The right side of a robot's forearm is open between 72 and 186 mm behind the wrist axis, and needs a removable cover to IP40. The opening's flat rim lies 50 mm from the forearm's middle plane, with M4 threads 80 and 180 mm behind the axis, 34.5 mm above and below centre. A motor's Ø34 end, 121.5 mm behind the axis, stands 5 mm out of the rim. Two M3 cap screw heads, 112 and 136 mm behind the axis and 34 mm above centre, stand 3 mm out of it. Behind 186 mm the forearm's painted skin goes on, 58.5 mm from the middle plane and 51 mm above and below centre, with crowned sides; its top and bottom are crowned too, and at the rim, where the cover's edges must meet them, lie 46 mm from centre at 186 mm, 47.4 mm at 160 mm and 46 mm at 72 mm; the left side is 64 mm wide near the wrist, and the right should match it. Plan for 800 a year.

A crowned skin that continues a casting, with screw wells inside, is a moulding job; I use white PC-ABS with a 2.5 mm wall.

The outside stands almost 14 mm beyond the rim at the front, to match the left side, and slopes down near the rear to meet the forearm's skin. That leaves about 6 mm over the motor's end. A gap of 0.6 mm at the rear allows for the casting's paint and tolerance, and the end walls have 3° of draft.

Four M4 screws sit in wells with 3 mm floors. Each runs out through the nearer end wall as a groove; at the rear a closed well would leave only about 1 mm of plastic to the end. Inside corners are rounded by 0.9 mm, because sharp ones would crack first.

The part in CadQuery (millimetres):

```python
"""Right forearm cover.

z = 0 is the forearm's rim, 50 mm from its middle plane, and z points outward.
The wrist axis is at x = 0, and places behind it have negative x; y points up.
Only forearm_skin is drawn in the forearm's own frame: x points to the rear, z up, and y = 0 is the middle plane.
"""

import math
import cadquery as cq

FOREARM = 470
WELL_DRAFT = 0.6
SKIN = 2.5  # wall of the cover
CLEAR = {2.5: 2.9, 3: 3.4, 4: 4.5, 5: 5.5, 6: 6.6, 8: 9, 10: 11}

WELL, WELL_FLOOR = 8.4, 3  # room for a screw's head, and the plastic under it
WELL_WALL = 1.8  # the plastic round the screw wells
WELL_RADIUS = 0.6  # round the floor of a well, beside a cap screw's head


def wells(spots, height, wall=0, floor=WELL_FLOOR, radius=WELL_RADIUS):
    """Screw wells at (x, y, angle) that open to that side as a groove. With a wall: the plastic round them."""
    d = WELL + 2 * wall + 2 * (height - floor) * math.tan(math.radians(WELL_DRAFT))
    run = 30
    centres = []
    for x, y, angle in spots:
        a = math.radians(angle)
        centres.append((x + run / 2 * math.cos(a), -y))
    mouth = cq.Plane(origin=(0, 0, height), xDir=(1, 0, 0), normal=(0, 0, -1))
    solid = (
        cq.Workplane(mouth)
        .pushPoints(centres)
        .slot2D(d + run, d)
        .extrude(height + 1 if wall else height - floor, taper=WELL_DRAFT)
    )
    return solid if wall else solid.faces("<Z").edges().fillet(radius)


def screw_holes(spots, size=4):
    return (
        cq.Workplane("XY", origin=(0, 0, -6))
        .pushPoints([(x, y) for x, y, _ in spots])
        .circle(CLEAR[size] / 2)
        .extrude(6 + WELL_FLOOR)
    )


def eased(body, radius):
    """Rounds a cover's inside corners: they are the sharp edges of its hollow above z = 0."""
    solid = body.solids().val()

    def sharp(edge):
        middle = edge.positionAt(0.5)
        normals = [face.normalAt(middle) for face in edge.ancestors(solid, "Face").Faces()]
        return (
            len(normals) == 2
            and math.degrees(normals[0].getAngle(normals[1])) > 25
            and edge.BoundingBox().zmax > 0.01
        )

    return cq.Workplane(obj=solid).edges().filter(sharp).fillet(radius)


NECK = (54, 51, 6.5, 6, 13)  # half width, half height, crown of the sides, crown of top and bottom, corner radius


def crowned(width, height, side, crown, corner, inset=0):
    """A square section with crowned sides and round corners, from half sizes."""
    w, h = width - inset, height - inset
    x, y = w - side, h - crown
    wire = (
        cq.Workplane("XY")
        .moveTo(x, -y)
        .threePointArc((w, 0), (x, y))
        .threePointArc((0, h), (-x, y))
        .threePointArc((-w, 0), (-x, -y))
        .threePointArc((0, -h), (x, -y))
        .close()
        .val()
    )
    return wire.fillet2D(max(corner - inset, 3), wire.Vertices())


JOINT_X = -270
FORE_END = FOREARM + JOINT_X
FORE_SECTIONS = (
    (0, (64, 47.5, 3.5, 4, 9)),
    (160, (63.5, 50.5, 3.5, 4.5, 10)),
    (187, (58.5, 51, 4.5, 5, 11)),
    (FORE_END, NECK),
)
SIDE = 50
SIDE_END = 186
THROAT = 72
FAR_COVER_SCREWS = ((-80, 34.5, 0), (-80, -34.5, 0), (-180, 34.5, 180), (-180, -34.5, 180))


def forearm_skin(inset=0):
    sections = [
        crowned(*size, inset).moved(cq.Location(cq.Plane.named("YZ", (x, 0, 0))))
        for x, size in FORE_SECTIONS
    ]
    return cq.Solid.makeLoft(sections, True)


def side_cover_body(face, x0, x1, inset):
    """The forearm's skin beyond a side face, with drafted ends."""
    skin = forearm_skin(inset).moved(cq.Location(face).inverse)
    return (
        cq.Workplane("XY", origin=((x0 + x1) / 2, 0, -1 if inset else 0))
        .rect(x1 - x0 - 2 * inset, 160)
        .extrude(20, taper=3)
        .intersect(cq.Workplane(obj=skin))
    )


# the face that looks to the robot's right, and the cover's two ends
FAR_COVER = (cq.Plane(origin=(0, SIDE, 0), xDir=(-1, 0, 0), normal=(0, 1, 0)), 0.6 - SIDE_END, -THROAT)

outside = side_cover_body(*FAR_COVER, 0).cut(wells(FAR_COVER_SCREWS, 20))
hollow = eased(
    side_cover_body(*FAR_COVER, SKIN).cut(wells(FAR_COVER_SCREWS, 20, WELL_WALL)),
    radius=WELL_WALL / 2,
)

result = outside.cut(hollow).cut(screw_holes(FAR_COVER_SCREWS))
```
